The foot of a child's leg brace swings between two bars, on a pivot at each side. This is the pivot on the inner side. Measure outward from the outer face of the stirrup's side plate.

- The side plate is 3 mm stainless sheet with a 10 mm hole; the pivot is fixed to it for good.
- The bar lies from 1 to 9 mm and carries a flanged bush of 10 mm bore. The bush reaches from 0.1 to 7 mm, with its flange, 18 mm across, in the gap beside the side plate.
- A washer, 16 mm across, keeps the bar on. It is held by an M4 × 8 screw and must leave the bar free to turn.
- The shoe is close: no more than 3 mm may stand inside the side plate.
- Radial load up to 700 N, swinging ±20°.
- Sweat and disinfectant.

The yearly need is 120.

A 3 mm sheet is too thin to hold a pressed pin upright under 700 N. So the pin goes through the hole from inside and has a flange, 16 mm across and 2 mm thick, that is welded all round. The flange resists tipping and stays within the room beside the shoe.

304 welds well to a stainless side plate and stands sweat. The pin is turned from bar, and passivated only after welding, since the heat would spoil an earlier treatment.

The journal is 9.97 mm for the bush. It ends 9.2 mm out, 0.2 mm beyond the bar, so the washer tightens on the pin and the bar still turns. The M4 thread is 8 mm deep and blind.

With the load about 4 mm from the side plate, bending is 700 × 4 = 2,800 N mm, or about 30 MPa at the root. The bush sets the diameter.

The part in CadQuery (millimetres):

```python
"""Ankle pin."""

import cadquery as cq

PITCH = {2: 0.4, 2.5: 0.45, 3: 0.5, 4: 0.7, 5: 0.8, 6: 1}
BAR_X = 41
BAR_T = 8
ANKLE_PIN_D, ANKLE_FLANGE, END_PLAY = 10, (16, 2), 0.2
STIRRUP_T = 3
STIRRUP_W = 72


def tapped(d, mouth, end):
    """Blind threads, with the core drilled on for 2.5 pitches."""
    core, spare = d - PITCH[d], 2.5 * PITCH[d]
    return (
        cq.Workplane("XZ")
        .polyline([
            (0, mouth),
            (d / 2, mouth),
            (d / 2, end),
            (core / 2, end),
            (core / 2, end - spare),
            (0, end - spare - 0.3 * core),
        ])
        .close()
        .revolve(360, (0, 0), (0, 1))
    )


ANKLE_PIN_END = BAR_X + BAR_T / 2 + END_PLAY - STIRRUP_W / 2


def ankle_journal(end):
    """z points outward from the stirrup's lug. The pin goes through the lug from inside, and its flange is welded all round."""
    r, (flange, thick) = ANKLE_PIN_D / 2 - 0.015, ANKLE_FLANGE
    return (
        cq.Workplane("XY", origin=(0, 0, -STIRRUP_T - thick))
        .circle(flange / 2)
        .extrude(thick)
        .faces("<Z").edges().chamfer(0.5)
        .faces(">Z").workplane()
        .circle(r)
        .extrude(end + STIRRUP_T)
        .faces(">Z").edges().chamfer(0.5)
    )


pin = ankle_journal(ANKLE_PIN_END).cut(tapped(4, ANKLE_PIN_END, ANKLE_PIN_END - 8))

result = pin
```
